This part is the middle of a servo motor's body: it grips the stator and carries its heat outward, up to 85 °C. Depths run from its front face, angles anticlockwise from the right-hand horizontal, seen from the rear. The steel stator, 56.08 mm across, lies at 5.5 to 29.5 mm; a flange spigot of 55.99 mm enters 3.5 mm in front, and a ring's spigot of 54.96 mm enters 2 mm at the rear face, 33 mm deep. Four M3 tie screws pass at radius 31.5, at 31.5° and every 90°. A 3 mm dowel enters 4 mm in front (radius 31.5, 58.5°), a 2 mm dowel 4 mm at the rear (30.2, 247°), where an M2.5 earth screw also goes in (30.2, 149°). On top, two M2 plug screws sit 8.2 mm either side of centre, 31 mm deep. The body is 60 mm square, but M5 screw heads, 8.5 mm across, pass its corners on a 70 mm circle. Peak torque is 2.23 N m; 100,000 are needed yearly.

Heat and grip both ask for aluminium in full contact with the stator. I extrude 6063-T6, because the section is the same all along and the wall at the flats is only 2 mm, with nothing to spare for draft. The profile brings the relieved corners, a 54 mm raw bore and the four 3.4 mm tie holes. The reliefs clear the M5 heads by 0.7 mm.

One 56 mm bore takes both stator and flange spigot, so they share an axis. It ends at 29.5 mm in a shoulder down to 55 mm, which stops the hot frame on the stack. The 0.08 mm interference loses about (23 − 12) × 10⁻⁶ × 56 × 65 = 0.04 mm at 85 °C, so half remains.

The front dowel hole is 3.1 mm, for clocking only. The rear one is a press fit. The plug screws get the full 3.7 mm of wall, with holes right through.

The part in CadQuery (millimetres):

```python
"""Stator frame."""

import math
import cadquery as cq

SIDE = 60
HALF = SIDE / 2
RELIEF, RELIEF_R, EDGE_R = 19.5, 6, 1.2  # corner reliefs for the mounting screws and their key
FRAME_AT = 9.5
RING_AT = 42.5
TIE_R = 31.5
TIE_ANGLE = 31.5
TIE_HOLE = 3.4
DOWEL_D = 3
DOWEL_LENGTH = 8
DOWEL_ANGLE = 90 - TIE_ANGLE
DOWEL_PLAY = 0.1
LONG_DOWEL_D = 2
LONG_DOWEL_IN = 4
LONG_DOWEL_R, LONG_DOWEL_ANGLE = 30.2, 247
LEAD_IN = 0.4
SHORT_LEAD_IN = 0.25
TAP_DRILL = {1.6: 1.25, 2: 1.6, 2.5: 2.05, 3: 2.5, 5: 4.2}
STATOR_OD = 56
STACK = 24
STACK_AT = 15
FRAME_L, FRAME_BORE = RING_AT - FRAME_AT, 55
BOND_R = 30.2
BOND_ANGLE = 149
PLUG_SCREW_X, PLUG_SCREW_AT, PLUG_SINK, PLUG_DEEP = 8.2, 40.5, 2.3, 4.5  # M2, through 3.7 of wall; the potting closes them from inside
BLIND_THREAD, BLIND_DRILL = 6, 7.5  # depths of thread and drill for the earth screw, which is 5 long


def tan(angle):
    return math.tan(math.radians(angle))


def polar(r, angle):
    return r * math.cos(math.radians(angle)), r * math.sin(math.radians(angle))


def round_shape(points, origin=(0, 0, 0)):
    """A round shape about the vertical through origin, from half its section (r, z)."""
    return cq.Workplane("XZ", origin=origin).polyline(points).close().revolve(360, (0, 0, 0), (0, 1, 0))


def tapped(d, thread, drill, origin):
    """A blind tapped hole from origin downward, with the tap drill's end under it."""
    core = TAP_DRILL[d] / 2
    return round_shape([(0, 0), (d / 2, 0), (d / 2, -thread), (core, -thread), (core, -drill + core * tan(20)), (0, -drill)], origin)


def frame_bore_cut():
    seat, shoulder = STATOR_OD / 2, STACK_AT + STACK - FRAME_AT
    bore = FRAME_BORE / 2
    return [(seat + LEAD_IN, 0), (seat, LEAD_IN / tan(30)), (seat, shoulder), (bore, shoulder), (bore, FRAME_L - SHORT_LEAD_IN), (bore + SHORT_LEAD_IN, FRAME_L)]


# The square with relieved corners
frame = (
    cq.Workplane("XY")
    .rect(SIDE, 2 * RELIEF)
    .extrude(FRAME_L)
    .union(cq.Workplane("XY").rect(2 * RELIEF, SIDE).extrude(FRAME_L))
)
frame = frame.edges("|Z and (not (>X or <X or >Y or <Y))").fillet(RELIEF_R)
frame = frame.edges("|Z and (>X or <X or >Y or <Y)").fillet(EDGE_R)

# Tie holes and bore
frame = frame.cut(cq.Workplane("XY").polarArray(TIE_R, TIE_ANGLE, 360, 4).circle(TIE_HOLE / 2).extrude(FRAME_L))
frame = frame.cut(round_shape([(0, 0), *frame_bore_cut(), (0, FRAME_L)]))

frame = (
    frame.faces(">Y")
    .workplane(origin=(0, HALF, PLUG_SCREW_AT - FRAME_AT))
    .pushPoints([(-PLUG_SCREW_X, 0), (PLUG_SCREW_X, 0)])
    .cskHole(2, PLUG_SINK, 90, depth=PLUG_DEEP)  # for the power plug's screws
)

dowel_hole = (
    cq.Workplane("XY", origin=(*polar(TIE_R, DOWEL_ANGLE), 0))
    .circle((DOWEL_D + DOWEL_PLAY) / 2)
    .extrude(DOWEL_LENGTH / 2 + 0.5)
)
long_dowel_hole = (
    cq.Workplane("XY", origin=(*polar(LONG_DOWEL_R, LONG_DOWEL_ANGLE), FRAME_L))
    .circle(LONG_DOWEL_D / 2)  # H7, for the dowel's m6
    .extrude(-(LONG_DOWEL_IN + 1))
)
bond_hole = tapped(2.5, BLIND_THREAD, BLIND_DRILL, (*polar(BOND_R, BOND_ANGLE), FRAME_L))

result = frame.cut(dowel_hole).cut(long_dowel_hole).cut(bond_hole)
```
